A bought castor wheel with a plastic core has to become a driven wheel. The core's bore is 30.16 mm, and its two recessed faces are 46.8 mm apart and flat out to 48 mm diameter. The axle is 12.68 mm, with a 3.175 mm square key, 38 mm long, whose top is 7.7 mm from the axis.

Along the axle, zero is the face of a spacer on the inner side, 27 mm across on the front axles and 19 mm on the rear ones. The wheel's inner recessed face belongs at 4 mm, because a chain runs close by. The outer bearing's collar, 19.5 mm across, is at 60.1 mm. If the wheel jams, the motor can put 27.8 N m through it; in turns the floor pushes it sideways with about 81 N. The wheel must not creep along the hub. Four a year, indoors.

Plastic would not hold a key at 27.8 N m, so the torque goes from the axle into metal and spreads from there. On the key's side the force is 27.8 / 0.00634 = 4.4 kN over 48 mm2, or 91 MPa, which 6061-T6 takes comfortably.

A plain barrel of 30.24 mm presses into the 30.16 mm bore. A press fit in plastic relaxes, so a 47 mm flange, 5 mm thick, lies in the outer recess and takes four countersunk 3 mm screws into the core. They stop the wheel from creeping toward the chain, and carry the whole torque once the press fit has relaxed: 27.8 / (4 x 0.0195) = 356 N each. A 20 mm screw reaches 15 mm into the core, 12 mm of it at full thickness. It is pushed at one end only and tilts, so just 0.4 or so of that length counts: 356 / (0.4 x 3 x 12) = 25 MPa on the plastic, about three quarters of what polypropylene yields at. That holds in a jam, with little to spare.

A 19 mm nose, 4 mm long, holds the wheel off the spacer. A second nose brings the length to 59.9 mm, 0.2 mm short of the bearing's collar. The bore is reamed to 12.75 mm so that the hub slides on. It is turned in two chuckings, then broached and drilled.

CAD program (build123d, mm):

```python
"""Wheel hub."""

import math
from build123d import *

INCH = 25.4
DOWN = (Align.CENTER, Align.CENTER, Align.MAX)
LEAD_IN = 0.4
BAR = INCH
FRAME = 24 * INCH
RAIL_LENGTH = FRAME - BAR
RAIL_AT = RAIL_LENGTH / 2
INNER_X = 170
WHEEL_W = 2 * INCH
SPROCKET_LENGTH = 15
HUB_BORE = 0.502 * INCH
KEY = INCH / 8
KEYWAY_TOP = 7.9
COLLAR_END = 11
SHORT_SPACER = 5
SPACER_D = 19
CHAIN_STEP = LONG_SPACER = SPROCKET_LENGTH + SHORT_SPACER
STACK_X = INNER_X + COLLAR_END
HUB_X = STACK_X + SPROCKET_LENGTH + SHORT_SPACER + LONG_SPACER
END_FLOAT = 0.2
CORE_DISH = 2
WHEEL_BORE = 30.16
HUB_PRESS = 0.08
HUB_NOSE = 4  # it sets the wheel off from the rear chain
HUB_FLANGE_D, HUB_FLANGE_T, HUB_FLANGE_AT = 47, 5, HUB_NOSE + WHEEL_W - 2 * CORE_DISH
WHEEL_SCREW_HEAD = 6
WHEEL_SCREW_R = 19.5
WHEEL_SCREW_TURNS = (45, 135, 225, 315)
HUB_LENGTH = RAIL_AT - COLLAR_END - END_FLOAT - HUB_X
M3_CLEAR = 3.2


def polar(r, degrees):
    return Vector(r * math.cos(math.radians(degrees)), r * math.sin(math.radians(degrees)))


def half_section(points):
    """Half the section of a round piece, from (radius, height) points."""
    with BuildSketch(Plane.XZ) as sketch:
        Polygon(*points, align=None)
    return sketch.sketch


def keyway(width, top):
    with BuildSketch() as sketch:
        Rectangle(top, width, align=(Align.MIN, Align.CENTER))
    return sketch.sketch


def bored(outside, d):
    """The half section of a round piece with a bore that has a lead-in at both ends."""
    length = outside[-1][1]
    return half_section([*outside, (d / 2 + LEAD_IN, length), (d / 2, length - LEAD_IN), (d / 2, LEAD_IN), (d / 2 + LEAD_IN, 0)])


HUB_R = (WHEEL_BORE + HUB_PRESS) / 2
HUB_FACE = HUB_FLANGE_AT + HUB_FLANGE_T
HUB = [(SPACER_D / 2, 0), (SPACER_D / 2, HUB_NOSE), (HUB_R - LEAD_IN, HUB_NOSE), (HUB_R, HUB_NOSE + 3 * LEAD_IN), (HUB_R, HUB_FLANGE_AT), (HUB_FLANGE_D / 2, HUB_FLANGE_AT),
       (HUB_FLANGE_D / 2, HUB_FACE - LEAD_IN), (HUB_FLANGE_D / 2 - LEAD_IN, HUB_FACE), (SPACER_D / 2, HUB_FACE), (SPACER_D / 2, HUB_LENGTH)]
WHEEL_SCREWS = [(p.X, p.Y) for p in (polar(WHEEL_SCREW_R, turn) for turn in WHEEL_SCREW_TURNS)]

with BuildPart() as part:
    revolve(bored(HUB, HUB_BORE), Axis.Z)
    extrude(keyway(KEY, KEYWAY_TOP), HUB_LENGTH, mode=Mode.SUBTRACT)
    with Locations(*[(x, y, HUB_FACE) for x, y in WHEEL_SCREWS]):
        Cylinder(M3_CLEAR / 2, HUB_FLANGE_T, align=DOWN, mode=Mode.SUBTRACT)
        Cone(M3_CLEAR / 2, WHEEL_SCREW_HEAD / 2, (WHEEL_SCREW_HEAD - M3_CLEAR) / 2, align=DOWN, mode=Mode.SUBTRACT)

result = part.part
```
